A table clock's pendulum needs its weight, 50 a year. The owner regulates the clock by a nut that raises or lowers this weight on its rod, and it hangs in full view.

Datum: the rod's centre line.

- The rod is flat brass, 12 mm wide and 4 mm thick, and weighs 0.07 kg. The weight must slide on it without rattling, and should be at least 0.2 kg, so that moving it changes the rate.
- The nut turns on an M2.5 thread on the centre line. Its upper face is 10 mm across, and the weight rests on it.
- A strap behind the rod, 28 x 36 x 1.5 mm, keeps the weight on. It has holes for two M2 screws, 20 mm apart, level with the weight's middle.
- The clock's back plate is 11 mm in front of the centre line.
- The middle hangs 65 mm above the base, and up to 9 mm lower; the nut needs 3 mm below.

The gap to the back plate makes this a flat weight. It is a brass disc, 74 mm across, 6 mm thick at the rim and domed to 8.5 mm. Its front stands 6.4 mm ahead of the rod's centre line, which leaves 4.5 mm to the plate. It weighs about 0.24 kg, more than three times the rod.

A slot across the back, 12.1 x 4.1 mm, takes the rod with 0.1 mm of play in width and in thickness. It does not go through: 1.9 mm of rim remains in front of it, and there the nut carries the weight. The strap closes the slot, with M2 threads 3.5 mm deep, clear of the slot's sides and of the front.

The disc is turned from C360 bar, the slot is milled and the threads are tapped from the same side. Lacquer keeps the dome bright. With a radius of 37 mm, even the lowest setting leaves 19 mm between the weight and the base.

CAD program (FreeCAD, mm):

```python
"""Bob.

The back lies at z = 0, 2.05 mm behind the rod's centre line; z points to the clock's front, and y up the rod.
"""

import math

import FreeCAD as App
import Part
from FreeCAD import Vector

PLAY = 0.05
PITCH = {1.6: 0.35, 2: 0.4, 2.5: 0.45, 3: 0.5, 4: 0.7}
ROD_T = 4
ROD_W = 12
BOB_D = 74
BOB_T = 8.5
BOB_RIM = 6
BOB_R = 130
STRAP_SCREWS = [(-10, 0), (10, 0)]


def tapped(d, depth):
    """A blind thread, with the tapping drill's hole under it."""
    drill = d - PITCH[d]
    bottom = depth + 3 * PITCH[d]
    profile = Part.makePolygon([
        Vector(0, 0, 0),
        Vector(d / 2, 0, 0),
        Vector(d / 2, 0, depth),
        Vector(drill / 2, 0, depth),
        Vector(drill / 2, 0, bottom),
        Vector(0, 0, bottom + 0.3 * drill),
        Vector(0, 0, 0),
    ])
    return Part.Face(profile).revolve(Vector(0, 0, 0), Vector(0, 0, 1), 360)


# The slope runs into the flat top through an arc of radius BOB_R
slope = math.atan2(BOB_T - BOB_RIM, BOB_D / 4)
tangent = BOB_R * math.tan(slope / 2)

centre = Vector(0, 0, 0)
back = Vector(BOB_D / 2, 0, 0)
rim = Vector(BOB_D / 2, 0, BOB_RIM)
arc_start = Vector(BOB_D / 4 + tangent * math.cos(slope), 0, BOB_T - tangent * math.sin(slope))
arc_end = Vector(BOB_D / 4 - tangent, 0, BOB_T)
arc_mid = arc_end + Vector(BOB_R * math.sin(slope / 2), 0, BOB_R * (math.cos(slope / 2) - 1))
top = Vector(0, 0, BOB_T)

profile = Part.Wire([
    Part.LineSegment(centre, back).toShape(),
    Part.LineSegment(back, rim).toShape(),
    Part.LineSegment(rim, arc_start).toShape(),
    Part.Arc(arc_start, arc_mid, arc_end).toShape(),
    Part.LineSegment(arc_end, top).toShape(),
    Part.LineSegment(top, centre).toShape(),
])
part = Part.Face(profile).revolve(Vector(0, 0, 0), Vector(0, 0, 1), 360)

# The rod's slot, run 1 mm past the rim at both ends
slot_w = ROD_W + 2 * PLAY
part = part.cut(
    Part.makeBox(slot_w, BOB_D + 2, ROD_T + 2 * PLAY, Vector(-slot_w / 2, -BOB_D / 2 - 1, 0))
)

for at in STRAP_SCREWS:
    part = part.cut(tapped(2, 3.5).translated(Vector(*at, 0)))

result = part
Part.show(result)
```
